A book scanner's lamp head tilts between two arms, and this piece closes one of its ends. Positions are in mm from the head's centre: (across the beam, back along it), with across positive to the left as seen from outside. An arm passes 1.5 outside the outer face. The head turns on an M6 bolt at (-38.4, -61.5); a second M6 bolt, normally at (38.4, 61.5), clamps it and must be free to swing about the first by 25 degrees towards positive across and 5 back, with stops at both ends. Inside, 9 mm plates end here. A lamp plate has a tab 40 wide at (5, 102.5), a shield tabs 24 high at (-85.5, -44) and (-85.5, 20), and a lip a tab 12 wide at (-70, -71.5). M6 screws enter at (-25.5, 74) and (-85.5, -16). The head weighs 22 N and pulls with about 1 N m. Yearly: 40.

Everything here is a pattern of holes in one flat piece, so I laser-cut it from 9 mm plywood; half of the head's 22 N is no load for that. A disc suits a part that turns beside an arm, because it has no corners to catch on anything. Its edge does not stay in place, though: the pivot is 72.5 mm from the disc's centre, so at 25 degrees the disc has moved 2 x 72.5 x sin 12.5° = 31 mm from its normal place. The farthest opening, for the lamp plate's tab, reaches 110 mm from the centre, and a radius of 120 mm leaves 10 mm of wood.

The clamp bolt runs in an arc slot 6.6 mm wide, 145 mm from the pivot. It is cut so that a 6 mm bolt meets its ends exactly 25 and 5 degrees from the normal place. The long radius also helps the clamp: 1 N m needs only 1/0.145 = 7 N of friction there.

Tab slots have 0.3 mm of play. The two screw holes are countersunk to 13.5 mm in the outer face; a proud head at (-25.5, 74) would strike the arm 1.5 mm away. One more 6.6 mm hole lies near the edge.

The model, in build123d:

```python
"""Rear cheek. It is drawn with x as the brief's across and y as its back, then mirrored: in the finished model x is minus across. The outer face is at z = T."""

import math
from build123d import *

T = 9  # beech-faced plywood, left bare; T is the sheet as measured, and the slots follow it
PLAY = 0.3  # of a tab in its slot: EN 315 lets a sheet stray so far from its mean
M6_HOLE = 6.6
SINK = 13.5  # countersink for ISO 10642 M6
CHEEK_R, HEAD_AIM, CHEEK_HOLE = 120, 7, (105, -8)
BOLT_SPAN, BOLT_SLANT = 145, 25
TILT_DOWN, TILT_UP = 5, 25  # the arc slot
PLATE_Z = 98
PLATE_TAB = 40
PLATE_TAB_Y = 5
RIB_Y = -30
RIB_SCREW = 74
SHIELD_Y = -90
SHIELD_SCREW = -16
SHIELD_TAB = 24
SHIELD_TABS = (-44, 20)
LIP_Z = -76
LIP_H = 22
LIP_END = 12


def polar(r, angle):
    return Vector(r * math.cos(math.radians(angle)), r * math.sin(math.radians(angle)))


BOLT_LINE = 90 - BOLT_SLANT - HEAD_AIM
CHEEK_PIVOT = polar(-BOLT_SPAN / 2, BOLT_LINE)


def slots(places, w, h):
    """Cuts the slots for tabs of w x h."""
    with Locations(*places):
        Rectangle(w + PLAY, h + PLAY, mode=Mode.SUBTRACT)


def holes(places, d=M6_HOLE):
    with Locations(*places):
        Circle(d / 2, mode=Mode.SUBTRACT)


def arc_slot(centre, r, first, last):
    """Cuts a slot at whose ends an M6 bolt stops at the angles first and last."""
    short = math.degrees((M6_HOLE - 6) / 2 / r)
    with BuildLine(mode=Mode.PRIVATE) as path:
        CenterArc(centre, r, first + short, last - first - 2 * short)
    SlotArc(path.edge(), M6_HOLE, mode=Mode.SUBTRACT)


CHEEK_SINKS = [(RIB_Y + T / 2, RIB_SCREW), (SHIELD_Y + T / 2, SHIELD_SCREW)]
LIP_END_Y = SHIELD_Y + T + LIP_H / 2


def make_front_cheek():
    with BuildPart() as cheek:
        with BuildSketch():
            Circle(CHEEK_R)
            holes([CHEEK_PIVOT, CHEEK_HOLE])
            arc_slot(CHEEK_PIVOT, BOLT_SPAN, BOLT_LINE - TILT_UP, BOLT_LINE + TILT_DOWN)
            slots([(PLATE_TAB_Y, PLATE_Z + T / 2)], PLATE_TAB, T)
            slots([(SHIELD_Y + T / 2, z) for z in SHIELD_TABS], T, SHIELD_TAB)
            slots([(LIP_END_Y, LIP_Z + T / 2)], LIP_END, T)
        extrude(amount=T)
        with Locations(*((y, z, T) for y, z in CHEEK_SINKS)):  # sunk, so that the arm slides over the heads
            CounterSinkHole(M6_HOLE / 2, SINK / 2, counter_sink_angle=90)
    return cheek.part


front = make_front_cheek()
with BuildPart() as cheek:
    add(front)
    mirror(about=Plane.YZ, mode=Mode.REPLACE)

result = cheek.part
```
